The electronics of a benchtop robot cell sit in a box on its top plate, and this piece closes the box at the rear.

Take the middle of its lower edge as datum. The two side walls have their inner faces at 147 mm to the left and right, and they are 3 mm thick. The box is 75 mm high. A frame for the lid, 8 mm thick, fits inside along the upper edge. The wall stands on the top plate.

One round M12 signal socket passes through, 124 mm toward the far side and 30 mm up. Its nut clamps from inside. People will pull on that plug by hand, so allow 50 N.

The four walls and the frame become one rigid, earthed shell with closed corners. Its earth lead is screwed to a tab, 20 mm wide and 3 mm thick, that is welded to this wall's inner face: its middle is 105 mm toward the near side, and its underside 50 mm up. The room is dry but dusty. We need 100 a year.

A flat blank does this job: 294 x 75 mm, laser-cut from 3 mm 5052 sheet. The alloy welds well, and 3 mm matches the neighbouring walls, so the corner seams can be ground flush before powder coating. The earth tab is welded on before the coat too, and its contact spot is masked, so that the lead's ring terminal meets bare metal.

I leave off folded flanges. The seams at both ends and the lid frame along the top already stiffen the wall, and flanges would take room from the electronics.

The socket's hole is 12.4 mm, which gives its M12 thread 0.2 mm all round. It is cut in the same laser run, so the blank needs no further machining before welding.

The part in CadQuery (millimetres):

```python
"""Box rear wall, drawn lying on its outer face: x runs toward the far side, y is up, and z points into the box."""

import cadquery as cq

WIDTH = 300
OUTER = WIDTH / 2
BOX_H = 75
BOX_T = 3
PORT_Z = 30
GUARD_X, MAINS_X, NETWORK_X = 94, 138, 170
PORT_THREAD = {GUARD_X: 12, MAINS_X: 16, NETWORK_X: 12}
SIGNAL_Y = 124  # the line's socket in the rear wall

result = (
    cq.Workplane("XY")
    .box(2 * (OUTER - BOX_T), BOX_H, BOX_T, centered=(True, False, False))
    .cut(
        cq.Workplane("XY")
        .center(SIGNAL_Y, PORT_Z)
        .circle((PORT_THREAD[GUARD_X] + 0.4) / 2)
        .extrude(BOX_T)
    )
)
```
